Design the holder for the bearing that fixes a vehicle wheel's axle sideways. The axle's second bearing floats, so this one alone keeps the wheel in place, in both directions.

Distances run outward from the wheel's middle plane, along the axle:
- Yoke cheek: steel plate from 40 to 52, with a 92 mm bore and four M8 threads at (±38, ±38) about the axle.
- Bearing: self-aligning 2208-2RS, sealed on both sides, 40 × 80 × 23, from 42 to 65. Its outer ring stands still.
- Wheel hub: rotating face, 76 mm in diameter, at 35. A 50 mm collar of the axle turns between hub and bearing.
- Loads: 3.4 kN radial. Sideways up to 2.3 kN either way, when the tyre scrubs.
- The bearing must come out from outside, with the holder left on the cheek.

Setting: indoors, dust and drips. Output: 800 a year.

The bearing must be held both ways yet come out from outside, so the inner side gets a fixed lip and the outer side a circlip. The body is turned from C45 bar and blackened.

A 91.96 mm spigot centres it in the cheek's bore, and a 124 mm flange, 12 thick, takes four M8 screws. The bearing seat is 80.02 mm, an easy fit for a ring that stands still. The lip is 4 mm thick with a 71 mm bore, which clears the turning collar by more than 10 mm. Its face stays 3 mm off the hub.

The groove for an 80 mm circlip starts at 65, right behind the bearing. A 92 mm hub carries it out to 72, with 4 mm of wall around the groove.

Sideways, 2.3 kN shears the lip over π × 80 × 4 = 1,005 mm², only 2.3 MPa.

The part in FreeCAD (millimetres):

```python
"""Locating cartridge."""

import FreeCAD as App
import Part
from FreeCAD import Vector

CHEEK_IN, CHEEK_T, CHEEK_BORE = 40, 12, 92
CHEEK_OUT = CHEEK_IN + CHEEK_T
BEARING_IN, BEARING_OUT = 42, 65  # self-aligning 2208, 40 x 80 x 23
RING_SEAT = 80.02
BEARING_FLOAT = 2  # either way, of the inboard bearing: it takes up the welded yoke's scatter
CARTRIDGE_D, CARTRIDGE_FACE, CARTRIDGE_HUB = 124, 64, 92
CARTRIDGE_BOLTS = [(a * 38, b * 38) for a in (-1, 1) for b in (-1, 1)]


def holes(shape, a, b, d, spots):
    return shape.cut([Part.makeCylinder(d / 2, b - a, Vector(x, y, a)) for x, y in spots])


def spin(*profile):
    """Revolves a profile of (radius, z) about Z."""
    points = [Vector(r, 0, z) for r, z in profile]
    face = Part.Face(Part.makePolygon(points + points[:1]))
    return face.revolve(Vector(0, 0, 0), Vector(0, 0, 1), 360)


def groove(r, groove_d, z0, z1):
    return [(r, z0), (groove_d / 2, z0), (groove_d / 2, z1), (r, z1)]


LIP_BORE, BORE_GROOVE = 71, (83.5, 2.65)  # groove for DIN 472 80 x 2.5
CARTRIDGE_ENDS = {False: (CHEEK_IN - 1, BEARING_OUT + BEARING_FLOAT + 1), True: (CHEEK_IN - 2, BEARING_OUT + 7)}


def cartridge_outside(locating):
    (low, high), spigot, flange, hub = CARTRIDGE_ENDS[locating], CHEEK_BORE / 2 - 0.02, CARTRIDGE_D / 2, CARTRIDGE_HUB / 2
    return [(spigot - 1, low), (spigot, low + 1), (spigot, CHEEK_OUT), (flange, CHEEK_OUT), (flange, CARTRIDGE_FACE - 1), (flange - 1, CARTRIDGE_FACE),
            (hub, CARTRIDGE_FACE), (hub, high - 1), (hub - 1, high)]


def cartridge_inside(locating):
    """The outboard bearing is located between a lip and a circlip; the inboard one slides in a plain bore."""
    (low, high), r = CARTRIDGE_ENDS[locating], RING_SEAT / 2
    mouth = LIP_BORE / 2 if locating else r
    held = [(mouth, BEARING_IN), (r, BEARING_IN), *groove(r, BORE_GROOVE[0], BEARING_OUT, BEARING_OUT + BORE_GROOVE[1])]
    return [(mouth + 0.5, low), (mouth, low + 0.5), *held * locating, (r, high - 1), (r + 1, high)]


locating = True

part = spin(*cartridge_outside(locating), *cartridge_inside(locating)[::-1])
part = holes(part, CHEEK_OUT, CARTRIDGE_FACE, 9, CARTRIDGE_BOLTS)

result = part
Part.show(result)
```
